- Closes a round service hole in the side of a robot's elbow, through which a fitter reaches a cable clamp or checks a belt.
- Datum: the milled face of the boss round the hole, z outward.
- Hole: Ø44 H7 with a small lead-in, free behind for more than 10 mm.
- Boss face: about Ø68, with eight M4 threads, 10 mm deep, on Ø57.
- No load but its own screws; the elbow swings at up to 170°/s.
- Nothing should stand out from its outer face to catch hoses or collect spatter.
- Dust and splashes must stay out. Sealant may be used on the face.
- Two per robot, 800 a year.

A plain turned lid does this. It is cut from 6061 bar, drilled on the mill, tumbled and painted. The spigot is masked: 0.06 mm of paint all round would add 0.12 mm to its diameter, and it has only 0.1 mm of play in the hole.

The flange is Ø68, matching the boss, and 8 mm thick. Half of that is counterbore, so the 4 mm high M4 heads finish flush; the other half lies under the heads. The counterbores are Ø8, which leaves 1.5 mm of metal to the rim.

A spigot of Ø43.9, 4 mm long with a chamfered edge, drops into the hole and centres the lid while the screws are started. The flat flange seals with a film of sealant, so there is no groove or gasket to lose when the cap is off.

The model, in build123d:

```python
"""Side cap."""

import math
from typing import NamedTuple
from build123d import *

SHOULDER_X, SHOULDER_Z = 120, 560  # axis 2, forward of axis 1 and above the floor
ARM_LENGTH = 825  # axis 2 to axis 3
WRIST_X = 915  # axis 3 to the wrist centre, along axis 4
X, Y, Z = Vector(1, 0, 0), Vector(0, 1, 0), Vector(0, 0, 1)
STOCK = 3
LEAD = 0.8  # lead-in of a bored seat
PRESS = 0.02
SLOT_PLAY, SLOT_TRAVEL, PIN_PLAY = 0.04, 2, 0.1  # a dowel's play across its slot (E8) and along it, and in the wider round hole that some dowels enter instead
PITCH = {3: 0.5, 4: 0.7, 5: 0.8, 6: 1, 8: 1.25, 10: 1.5, 12: 1.75}
CLEARANCE = {3: 3.4, 4: 4.5, 5: 5.5, 6: 6.6, 8: 9, 10: 11, 12: 13.5}
HEAD = {3: (5.5, 2.5), 4: (7, 3), 5: (8.5, 4), 6: (10, 5), 8: (13, 6), 10: (16, 8), 12: (18, 10)}  # ISO 4762: head, key
GROOVE_WIDTH = 3
GROOVE_DEPTH = 1.5
ZERO_PIN, WRIST_ZERO_PIN = 6, 4


def seat(point, way, across=None):
    """A place at point whose z looks along way."""
    return Plane(point, x_dir=across or (Y if abs(way.X) > 0.9 else X), z_dir=way).location


def point_in(place, point):
    return (place * Pos(point)).position


def way_in(place, way):
    return point_in(place, way) - place.position


def circle_of(pcd, angles, z=0):
    """Points on a bolt circle about z."""
    return [Vector(pcd / 2, 0, z).rotate(Axis.Z, a) for a in angles]


def evenly(count, first=0):
    return [first + 360 * k / count for k in range(count)]


class Cut(NamedTuple):
    """A machined feature. Its mouths lie at spots, way looks out of the metal, and stock is what may stand above the mouths.
    kind: face (open all round) and flat (between walls), whose size is length, width and corner radius; slot, whose size is length and width;
    seat (bored, with a lead-in), recess, groove (size: its inside), back (faced from behind), drill, ream, tap."""

    kind: str
    name: str
    spots: list
    way: Vector
    size: float
    depth: float = 0
    stock: float = 0
    cored: float = 0  # the hole that is there before
    pitch: float = 0
    along: Vector = None  # the length of a slot, or of a flat that lies askew

    def on(self, place):
        return self._replace(spots=[point_in(place, p) for p in self.spots], way=way_in(place, self.way), along=self.along and way_in(place, self.along))

    @property
    def drilled(self):
        """Diameter and full depth of the drill that goes first."""
        if self.kind == "tap":
            return round(self.size - self.pitch + 0.01, 1), self.depth + 2.5 * self.pitch
        return (round(self.size - 0.2, 1), self.depth + 1) if self.kind == "ream" else (self.size, self.depth)

    def room(self):
        """What it takes away, about z."""
        if self.kind in ("face", "flat"):
            length, width, corner = self.size
            return Solid.extrude(oblong(-length / 2, length / 2, -width / 2, width / 2, corner), Z * self.stock)
        if self.kind == "slot":
            with BuildSketch(mode=Mode.PRIVATE) as mouth:
                SlotOverall(*self.size)
            return Solid.extrude(mouth.face(), Z * -self.depth)
        r, top, floor = self.size / 2, self.stock + 0.01 * (self.kind != "back"), -self.depth
        if self.kind == "groove":
            half = [(r, top), (r + GROOVE_WIDTH, top), (r + GROOVE_WIDTH, -GROOVE_DEPTH), (r, -GROOVE_DEPTH)]
        elif self.kind == "seat":
            half = [(0, top), (r + LEAD, top), (r + LEAD, 0), (r, -LEAD), (r, floor), (0, floor)]
        elif self.kind in ("recess", "back"):
            half = [(0, top), (r, top), (r, floor), (0, floor)]
        else:
            d, deep = self.drilled
            step = [(r, floor), (d / 2, floor)] if self.kind != "drill" else []
            half = [(0, top), (r, top), *step, (d / 2, -deep), (0, -deep - d / 2 * math.tan(math.radians(20)))]
        return Solid.revolve(Face(Wire.make_polygon([(a, 0, b) for a, b in half])), 360, Axis.Z)


class Bolts(NamedTuple):
    """Screws whose threads begin at spots; the heads lie grip further along way."""

    spots: list
    way: Vector
    d: int
    length: int
    grip: float
    standard: str = "ISO4762"

    def on(self, place):
        return self._replace(spots=[point_in(place, p) for p in self.spots], way=way_in(place, self.way))

    @property
    def heads(self):
        return [p + self.way * self.grip for p in self.spots]

    def tapped(self, name, through=0):
        depth = through + 2 * PITCH[self.d] if through else math.ceil(self.length - self.grip + 1.5 * PITCH[self.d])
        return Cut("tap", name, self.spots, self.way, self.d, depth, pitch=PITCH[self.d])

    def cleared(self, name, from_joint=0):
        """from_joint: drilled from the joint face, so much deeper than the grip."""
        if from_joint:
            return Cut("drill", name, self.spots, -self.way, CLEARANCE[self.d], self.grip + from_joint)
        return Cut("drill", name, self.heads, self.way, CLEARANCE[self.d], self.grip + 0.5)

    def sunk(self, name, stock):
        return Cut("recess", name, self.heads, self.way, math.ceil(HEAD[self.d][0] + 1), 0, stock)

    def threads(self):
        """The tapped holes of a bought unit."""
        depth = self.tapped("").depth
        return [{"male": False, "d": self.d, "pitch": PITCH[self.d], "from": p, "to": p - self.way * depth} for p in self.spots]


class Pins(NamedTuple):
    """Dowels whose middles lie at spots in a joint face: pressed into the piece behind it, and a close fit in the one that way looks to."""

    spots: list
    way: Vector
    d: int
    length: int
    hardened: bool = False  # ISO 8734, seated in holes from an undersize dowel reamer; the others are ISO 2338

    def on(self, place):
        return self._replace(spots=[point_in(place, p) for p in self.spots], way=way_in(place, self.way))

    def seated(self, name, through=0):
        return Cut("ream", name, self.spots, self.way, self.d - PRESS / 2 if self.hardened else self.d, through + 1 if through else self.length / 2 + 1)

    def entered(self, name, through=0):
        return self.seated(name, through)._replace(way=-self.way, size=self.d)

    def eased(self, name, through=0):
        return self.entered(name, through)._replace(size=self.d + PIN_PLAY)

    def slotted(self, name, centre=None):
        """A slot for the last dowel. It points at what centres the joint, a pilot on z or another dowel, so that its flanks only clock it."""
        spot, width = self.spots[-1], self.d + SLOT_PLAY
        return Cut("slot", name, [spot], -self.way, (width + SLOT_TRAVEL, width), self.length / 2 + 1, along=(spot - (centre or Z * spot.Z)).normalized())


def machine(cuts):
    """Takes these features out of the part that is being built."""
    for cut in cuts:
        room = cut.room()
        add([room.moved(seat(p, cut.way, cut.along)) for p in cut.spots], mode=Mode.SUBTRACT)


def outline(corners):
    """A flat face from corners (x, y, radius), anticlockwise."""
    face = Face(Wire.make_polygon([(x, y, 0) for x, y, _ in corners]))
    for x, y, radius in corners:
        if radius:
            face = face.fillet_2d(radius, [face.vertices().sort_by_distance((x, y, 0))[0]])
    return face


def corners_of(x0, x1, y0, y1, radius):
    return [(x0, y0, radius), (x1, y0, radius), (x1, y1, radius), (x0, y1, radius)]


def oblong(*sizes):
    return outline(corners_of(*sizes))


def contour(corners):
    """The half section of a turned piece as points (radius, z), from corners (diameter, z) or (diameter, z, chamfer)."""
    points, plain = [], [Vector(c[0] / 2, c[1]) for c in corners]
    for k, corner in enumerate(corners):
        near = (plain[k - 1], plain[(k + 1) % len(plain)])
        points += [plain[k] + (n - plain[k]).normalized() * corner[2] for n in near] if len(corner) > 2 else [plain[k]]
    return [(p.X, p.Y) for p in points]


def polar(radius, angle, aside=0):
    """A point at radius and angle, moved aside the way the angle grows."""
    return Vector(radius, aside).rotate(Axis.Z, angle)


def about_y(radius, angle, y=0):
    """A point at radius and angle in the side view at y."""
    return Vector(radius, y, 0).rotate(Axis.Y, -angle)


SHEET = 3
CLIP_FOOT = 2
CLIP_BAND = 2.5
LOOM_D = 20
CLIP_BOLTS = Bolts([Vector()], Z, 5, 10, CLIP_FOOT)
HOLDER_X = (-44, -LOOM_D / 2 - CLIP_BAND)
HOLDER_Y = (-8, 28)
HOLDER_BOLTS = Bolts([Vector(HOLDER_X[0] + 6, y, 0) for y in (-1, 21)], Z, 5, 12, SHEET)
LUG_THICK, LOCK_WASHER = 1, 1.2
EARTH_BOLTS = Bolts([Vector()], Z, 5, 10, LUG_THICK + LOCK_WASHER)
MOTOR_2_Y = -5
ZERO_2_R = 106
ZERO_2_ANGLE = 106


class Cycloid(NamedTuple):
    """A two-stage cycloidal reducer about z: the case's flange seats on z = 0, the output looks up."""

    flange_d: int
    flange: int
    body_d: int
    body: int
    output_d: int
    output: int
    gear_d: int
    gear: int  # end of the input gear
    motor: int  # the motor's flange


RV2 = Cycloid(189, 16, 160, 42, 138, 48, 38, 24, -39)
RV3 = Cycloid(159, 14, 133, 34, 112, 40, 34, 26, -37)
RV2_AT = seat((SHOULDER_X, MOTOR_2_Y + RV2.motor, SHOULDER_Z), -Y, -Z)
ARM_NEAR = -70
ARM_FAR = -150
ARM_WALL = 9
ARM_HOLES = (305, 570)
ARM_WEB = 14
CAP_ROOM = 32
CAP_ROOM_D = 116
ARM_BOSS_Y = ARM_FAR + ARM_WALL + 4  # seats of the harness's clips and of the earth lug, behind the core holes
ARM_CLIPS = [seat((x + 10, ARM_BOSS_Y, 9), Y, Z) for x in ARM_HOLES]
ARM_EARTH_AT = seat((ARM_HOLES[0] - 10, ARM_BOSS_Y, 9), Y, -X)
MOTOR_3_Y = -5
RV3_AT = seat((0, MOTOR_3_Y + RV3.motor, 0), -Y, Z)
OUTPUT_AT = [seat((0, RV2_AT.position.Y - RV2.output, 0), -Y), seat((ARM_LENGTH, RV3_AT.position.Y - RV3.output, 0), -Y)]  # in the upper arm
CAP_AT = [place * Pos(0, 0, ARM_WEB + CAP_ROOM) for place in OUTPUT_AT]
CAP_D = 140
CAP_SHEET = 2
OUTPUT_PCD = 90
OUTPUT_BOLTS = [Bolts(circle_of(OUTPUT_PCD, evenly(count, 15)), Z, 12, 35, ARM_WEB + SHEET) for count in (12, 6)]
OUTPUT_PINS = [Pins(circle_of(120, [0]), Z, 8, 16), Pins(circle_of(OUTPUT_PCD, [45]), Z, 8, 16)]
CAP_BOLTS = Bolts(circle_of(130, evenly(6, 30)), Z, 5, 10, CAP_SHEET, "ISO7380")
ZERO_3_R = 89
SIDE_CAP_D, SIDE_HOLE_D = 68, 44
BELT_PITCH = 3
PULLEY_TEETH = 30
BELT_TEETH = {4: 82, 5: 212, 6: 148}
MOTOR_PLATE, MOTOR_PLATE_THICK, SLOT = (-35, 35, -46, 46, 9), 5, 12  # 6 mm of slack, where belt 4 needs 4.3 to ride over a flange


def belt_span(teeth, first, second):
    """The distance between two pulleys under a belt of so many teeth."""
    r1, r2, span = first * BELT_PITCH / math.tau, second * BELT_PITCH / math.tau, teeth * BELT_PITCH / 4
    for _ in range(20):
        lean = math.asin((r1 - r2) / span)
        span = (teeth * BELT_PITCH - math.pi * (r1 + r2) - 2 * lean * (r1 - r2)) / (2 * math.cos(lean))
    return span


MOTOR_PLATE_SPOTS = [(x, y) for x in (-2, 22) for y in (-38, 38)]
MOTOR_56_BOLTS = Bolts([Vector(x, y, 0) for x, y in MOTOR_PLATE_SPOTS], Z, 4, 12, MOTOR_PLATE_THICK)
SIDE_CAP_BOLTS = Bolts(circle_of(57, evenly(8)), Z, 4, 12, 4)
SEAM_X = 558
SEAM_HIGH = 61
TIP_R = 57
FORK_Y = 56
FORK_WEB = 14
EAR_Y = 74
EAR_Z = 30
GAP_Y = 45
FORK_BORE = 68
FORK_SIDE = 14
SW5_FLANGE = 6
SIDE_AT = [seat((WRIST_X, FORK_Y, 0), Y), seat((WRIST_X, -FORK_Y, 0), -Y)]  # the fork's near and far face, at axis 5
CARTRIDGE_AT, SW5_AT = SIDE_AT
MOTOR_5_AT = SW5_AT * Pos(-belt_span(BELT_TEETH[5], PULLEY_TEETH, PULLEY_TEETH), 0, -MOTOR_PLATE_THICK) * Rot(0, 0, 180)
MOTOR_6_AT = CARTRIDGE_AT * Pos(-belt_span(BELT_TEETH[6], PULLEY_TEETH, PULLEY_TEETH), 0, -MOTOR_PLATE_THICK) * Rot(0, 0, 180)
FORK_HOLDER_AT = seat(X * SEAM_X, -X, Z) * Pos(0, -sum(HOLDER_Y) / 2)  # on the fork's joint face, inside the tube's mouth
FORK_EARTH_AT, LEAD_CLIP_AT = seat((786, -FORK_Y, 27), -Y, -X), seat((734, -FORK_Y, 40), -Y, Z)  # the earth lug and its lead's clip under the far cover
ZERO_5_R, ZERO_5_BEND = 51.5, 45  # through the far prong, under its cover, into the nose
COVER_INSET = 5.5


def fork_high(x):
    """Half the height of fork and covers, x from axis 5."""
    return TIP_R + (SEAM_HIGH - TIP_R) * x / (SEAM_X - WRIST_X)


FORK_BOLTS = Bolts([Vector(SEAM_X, y, z) for y in (-65, 65) for z in (-18, 18)], X, 8, 30, FORK_WEB)
CHEEK_BOLTS = Bolts(circle_of(79, evenly(8, 22.5)), Z, 4, 16, SW5_FLANGE)
COVER_BOLTS = Bolts([Vector(x, s * (fork_high(x) - COVER_INSET), 0) for x in range(-344, 5, 87) for s in (-1, 1)] + [Vector(TIP_R - COVER_INSET, 0, 0)], Z, 4, 16, 7)
COVER_END_BOLTS = Bolts([Vector(SEAM_X + FORK_WEB / 2 - WRIST_X, 0, EAR_Y - FORK_Y)], Z, 4, 16, 7)
FORK_PINS = Pins([Vector(SEAM_X, s * 42, s * 44) for s in (-1, 1)], X, 6, 16)
ARM_CUTS = [
    Cut("ream", "zero of axis 2", [about_y(ZERO_2_R, ZERO_2_ANGLE, ARM_NEAR)], Y, ZERO_PIN, 36),
    Cut("ream", "zero of axis 3", [Vector(ARM_LENGTH - ZERO_3_R, ARM_NEAR, 0)], Y, ZERO_PIN, 10),
    Cut("recess", "clips and earth terminal", [place.position for place in (*ARM_CLIPS, ARM_EARTH_AT)], Y, 20, 0, 3),
    *[CLIP_BOLTS.on(place).tapped("harness clip", ARM_BOSS_Y - ARM_FAR) for place in ARM_CLIPS],
    EARTH_BOLTS.on(ARM_EARTH_AT).tapped("earth terminal", ARM_BOSS_Y - ARM_FAR),
    Cut("tap", "pad under the pointer", [Vector(x, ARM_NEAR + 1.5, -57) for x in (147, 163)], Y, 4, 6, pitch=PITCH[4]),
]
for place, cap, reducer, bolts, pins in zip(OUTPUT_AT, CAP_AT, (RV2, RV3), OUTPUT_BOLTS, OUTPUT_PINS):
    step = reducer.output - reducer.body - 2
    ARM_CUTS += [
        Cut("recess", "room for the reducer's case", [place.position + Y * step], Y, reducer.body_d + 6, 0, ARM_NEAR - place.position.Y - step + 0.5, cored=reducer.output_d - 10),
        Cut("seat", "reducer's output", [place.position + Y * step], Y, reducer.output_d, step),
        Cut("recess", "seat of the cap", [cap.position], -Y, CAP_D + 4, 0, 6, cored=CAP_ROOM_D),
        Cut("recess", "web", [place.position - Y * ARM_WEB], -Y, CAP_ROOM_D - 2, 0, 2.5),
        bolts.on(place).cleared("reducer's output", 0.5),
        pins.slotted("dowel").on(place),
        Cut("tap", "grease port", [place.position - Y * ARM_WEB], -Y, 10, ARM_WEB + 2, pitch=1),
        CAP_BOLTS.on(cap).tapped("cap"),
    ]
FORK_CUTS = [
    Cut("face", "joint face", [X * SEAM_X], -X, (2 * EAR_Y + 30, 2 * SEAM_HIGH + 30, 40), stock=5),
    FORK_BOLTS.cleared("fork screws", STOCK + 1),
    FORK_PINS.entered("first dowel")._replace(spots=FORK_PINS.spots[:1]),
    FORK_PINS.slotted("second dowel", FORK_PINS.spots[0]),
    HOLDER_BOLTS.on(FORK_HOLDER_AT).tapped("clip bracket", FORK_WEB),
    EARTH_BOLTS.on(FORK_EARTH_AT).tapped("earth terminal"),
    CLIP_BOLTS.on(LEAD_CLIP_AT).tapped("clip of the earth lead", FORK_SIDE),
    Cut("ream", "zero of axis 5", [point_in(SW5_AT, polar(ZERO_5_R, -ZERO_5_BEND))], -Y, WRIST_ZERO_PIN, FORK_Y - GAP_Y + 1),
]
for place, motor in zip(SIDE_AT, (MOTOR_6_AT, MOTOR_5_AT)):
    way, ear, tip = way_in(place, Z), SEAM_X + FORK_WEB, WRIST_X + TIP_R + 15
    FORK_CUTS += [
        Cut("flat", "front of the ear", [X * (ear + 11) + way * (FORK_Y + 4)], way, (22, 2 * EAR_Z + 30, 10), stock=EAR_Y - FORK_Y),
        Cut("flat", "side", [X * (ear + tip) / 2 + way * FORK_Y], way, (tip - ear, 2 * SEAM_HIGH + 22, 10), stock=4.5),
        Cut("flat", "beside the ear", [Vector(SEAM_X + 8, 0, s * (EAR_Z + 22)) + way * FORK_Y for s in (-1, 1)], way, (50, 44, 10), stock=EAR_Y - FORK_Y + 4),
        Cut("face", "ear", [X * (SEAM_X + FORK_WEB / 2) + way * EAR_Y], way, (30, 2 * EAR_Z + 20, 10), stock=4),
        Cut("seat", "axis 5", [place.position], way, FORK_BORE, FORK_Y - GAP_Y + 1),
        CHEEK_BOLTS.on(place).tapped("axis 5", FORK_Y - GAP_Y),
        Cut("flat", "pocket of the motor plate", [motor.position], way, (2 * MOTOR_PLATE[1] + SLOT + 1, 2 * MOTOR_PLATE[3] + 1, 8), stock=MOTOR_PLATE_THICK),
        MOTOR_56_BOLTS.on(motor).tapped("motor plate", FORK_SIDE - MOTOR_PLATE_THICK),
        COVER_BOLTS.on(place).tapped("cover", FORK_Y - GAP_Y),
        COVER_END_BOLTS.on(place).tapped("cover"),
    ]
SIDE_CAP = [(0, -4), (SIDE_HOLE_D - 0.1, -4, 0.5), (SIDE_HOLE_D - 0.1, 0), (SIDE_CAP_D, 0), (SIDE_CAP_D, 8, 0.5), (0, 8)]
SIDE_CAP_CUTS = [SIDE_CAP_BOLTS.sunk("cap screws", 4), SIDE_CAP_BOLTS.cleared("cap screws")]
corners = SIDE_CAP
cuts = SIDE_CAP_CUTS

with BuildPart() as piece:
    with BuildSketch(Plane.XZ):
        add(Face(Wire.make_polygon(contour(corners))))
    revolve(axis=Axis.Z)
    machine(cuts)

result = piece.part
```
